Foremost cross-frame of an inspection ROV, standing upright across the vehicle in sea water. Positions are from the axis of the pressure hull (x sideways, z up, mm).

- Steady the hull, 140 in diameter.
- Four M6 tie rods at (±66, ±59) clamp it to the next frame.
- A thruster bracket on each side of the front face: M5 screws at x ±81, z -8 ±14.5 and x ±104, z -8 ±13. A 15 mm plug on its lead passes at (±87, -8). Each bracket brings 85 N and 15 N m.
- Lamp carrier: M5 at (±45, -106). Plugs of 15 mm pass at (±91, -80) and (0, -106).
- Tool sockets behind: M4 at x ±113, z -68 ±12.5.
- Fairing screws enter the edge: M4 at (±77, 74) from above, M5 at (±79, -152) from below.
- The fairing's outside is 149 from the centre at z 53 and 140 at z -45; its wall is 3.
- A foam block in front must key into the frame.
- 300 a year.

Everything here bolts to one plane, so a flat plate does the work. I cut it by laser from 6061-T6, drill and tap it in a jig, and hard anodise it against the sea.

The edge screws set the thickness. An M5 thread in the edge of 8 mm plate leaves 1.5 mm on each side; 6 mm would leave 0.5 mm.

The hull's hole is 140.8 mm, so the hull slides in with 0.4 mm all round. Beside it, a band 51 mm high stays free of windows where the thruster brackets sit. Of the 15 N m, about 10 N m tries to peel the bracket off, and over screws some 27 mm apart that is about 365 N on each row.

Elsewhere I open windows to save weight, and the lower ones take the foam block's bosses. The plug holes are 16 mm, and 20 mm for the thruster leads. At the sides the outline keeps 6 to 10 mm inside the fairing's outer face, which leaves 3 to 7 mm to its wall.

CAD program (FreeCAD, mm):

```python
"""Bow rib, drawn flat: x to port, y up from the ground under the vehicle, z forward from the plate's aft face.

The hull's axis, from which the brief measures, lies at x = 0, y = 246.
"""

import math

import FreeCAD as App
import Part
from FreeCAD import Vector

X, Y, Z = Vector(1, 0, 0), Vector(0, 1, 0), Vector(0, 0, 1)
PITCH = {4: 0.7, 5: 0.8}
CLEAR = {5: 5.5, 6: 6.6}

WALL = 3
AXIS_Z = 246  # hull and capsule lie on one axis
FLOOR_Z = 91
PARTING = [(-200, 290), (170, 317)]  # y, z of the joint, laid along the shoulder so that both shells draw
BODY_ROWS = [  # y; shoulder x, z; slope x, z; crown x, z; foot of the flank x, z; belly x
    (-180, 127, 295, 78, 321, 27, 336, 123, 200, 113),
    (-150, 140, 297, 84, 325, 29, 342, 133, 200, 125),
    (-118, 149, 299, 88, 328, 30, 348, 140, 201, 135),
    (-60, 162, 303, 94, 338, 33, 360, 148, 200, 140),
]
ROOF_SCREW = (77, 320)  # x, and z of the seat
RIB_T = 8
RIB_Y = -118
RIB_GAP = 6  # from a rib's edge to the outside of the shell
ROD_SPOTS = [(66, AXIS_Z + z) for z in (59, -59)]
SPINE_Z = 337
FRONT_ROOT_Z = 238
FRONT_WAY = (87, 20)
FRONT_SOCKET_SCREWS = [(x, s * z) for x, z in ((81, 14.5), (104, 13)) for s in (1, -1)]
PORT_SCREW = (17, 12.5)
PORT_SPOT = (130, 178)  # block's face x, z
PLUG_WAY = 16  # every outside lead is threaded plug first
HULL_R = 70
LAMP_X = 91
LAMP_Z = 153
LAMP_LEAD = 13
YOKE_POST = (45, 140)
FRONT_LOG_Z = 138
HANGER_SCREW_X = 79


def outline(corners, radius):
    """A face through corners (x, y), each rounded to the radius."""
    arcs = []
    for k, corner in enumerate(corners):
        here = Vector(corner[0], corner[1], 0)
        before, after = corners[k - 1], corners[(k + 1) % len(corners)]
        u = (Vector(before[0], before[1], 0) - here).normalize()
        v = (Vector(after[0], after[1], 0) - here).normalize()
        half = u.getAngle(v) / 2
        cut = radius / math.tan(half)
        middle = here + (u + v).normalize() * (radius * (1 / math.sin(half) - 1))
        arcs.append((here + u * cut, middle, here + v * cut))
    edges = []
    for arc, following in zip(arcs, arcs[1:] + arcs[:1]):
        edges.append(Part.Arc(*arc).toShape())
        if (following[0] - arc[2]).Length > 1e-6:
            edges.append(Part.LineSegment(arc[2], following[0]).toShape())
    return Part.Face(Part.Wire(edges))


def both_sides(half):
    return half + [(-x, y) for x, y in reversed(half)]


def through(x, y, d):
    return Part.makeCylinder(d / 2, RIB_T, Vector(x, y, 0))


def tapped(at, along, m, length):
    """A blind tapped hole, drilled three pitches deeper than its thread."""
    pitch = PITCH[m]
    r = round(m - pitch + 0.01, 1) / 2
    thread = Part.makeCylinder(m / 2, length, at, along)
    core = Part.makeCylinder(r, 3 * pitch, at + along * length, along)
    tip = Part.makeCone(r, 0, r * math.tan(math.radians(31)), at + along * (length + 3 * pitch), along)
    return thread.fuse([core, tip])


def along(rows, y):
    """The row at y, on curves that pass through the rows and never overshoot them."""
    rates = [[(v - u) / (b[0] - a[0]) for u, v in zip(a, b)] for a, b in zip(rows, rows[1:])]
    slopes = [rates[0], *([2 * p * q / (p + q) if p * q > 0 else 0 for p, q in zip(a, b)] for a, b in zip(rates, rates[1:])), rates[-1]]
    k = max(min(sum(row[0] <= y for row in rows), len(rows) - 1) - 1, 0)
    h = rows[k + 1][0] - rows[k][0]
    t = (y - rows[k][0]) / h
    return [(1 + 2 * t) * (1 - t) ** 2 * a + t * (1 - t) ** 2 * h * p + t * t * (3 - 2 * t) * b + t * t * (t - 1) * h * q
            for a, b, p, q in zip(rows[k], rows[k + 1], slopes[k], slopes[k + 1])]


def parting_z(y):
    (a, za), (b, zb) = PARTING
    return za + (zb - za) * (y - a) / (b - a)


def side_line(y, gap):
    """Half the lower shell's section at y, a gap inside it, from the bilge up to the shoulder."""
    _, width, *_, xf, zf, xb = along(BODY_ROWS, y)
    return [(xb - 3 - gap, FLOOR_Z + WALL + 16), (xb + 1 - gap, zf - 10), (xf - 1 - gap, zf + 4), (xf + 0.5 - gap, zf + 33), (width - 4 - gap, parting_z(y) - 8)]


RIB_WINDOWS = [  # of the port side
    [(8, 102), (69, 102), (69, 114), (88, 114), (88, 102), (113, 102), (118, 112), (120, 149), (57, 149), (57, 127), (8, 127)],
    [(15, 151), (50, 155), (76, 157), (76, 174), (48, 178), (15, 168)],
    [(80, 181), (102, 181), (102, 200), (125, 200), (126, 213), (78, 213)],
    [(80, 264), (129, 264), (131, 284), (90, 306), (80, 301), (80, 294), (64, 291)],
    [(18, 323), (52, 306), (57, 317), (18, 330)],
]

bottom = FLOOR_Z + WALL
side = side_line(RIB_Y - RIB_T / 2, RIB_GAP)
x, seat = ROOF_SCREW
top = [(x + 7.5, seat), (x - 10, seat), (24, SPINE_Z)]
half = [(side[0][0] - 9, bottom), *side, *top]
plate = outline(both_sides(half), 4).extrude(Z * RIB_T)

# Openings on the centreline
middle = [through(0, AXIS_Z, 2 * (HULL_R + 0.4)), through(0, FRONT_LOG_Z + 2, PLUG_WAY)]

# Openings of the port side
port = [outline(window, 2).extrude(Z * RIB_T) for window in RIB_WINDOWS]
port.append(through(FRONT_WAY[0], FRONT_ROOT_Z, FRONT_WAY[1]))
port.append(through(LAMP_X, LAMP_Z + LAMP_LEAD, PLUG_WAY))
port += [through(x, z, CLEAR[6]) for x, z in ROD_SPOTS]

# Tapped and drilled holes of the port side
port += [through(PORT_SPOT[0] - PORT_SCREW[0], PORT_SPOT[1] + z, 4) for z in (PORT_SCREW[1], -PORT_SCREW[1])]
port += [through(x, FRONT_ROOT_Z + z, CLEAR[5]) for x, z in FRONT_SOCKET_SCREWS]
port.append(through(YOKE_POST[0], YOKE_POST[1], 5))
port.append(tapped(Vector(ROOF_SCREW[0], ROOF_SCREW[1], RIB_T / 2), -Y, 4, 9))
port.append(tapped(Vector(HANGER_SCREW_X, FLOOR_Z + WALL, RIB_T / 2), Y, 5, 9))

starboard = [cutter.mirror(Vector(0, 0, 0), X) for cutter in port]

result = plate.cut(middle + port + starboard)
Part.show(result)
```
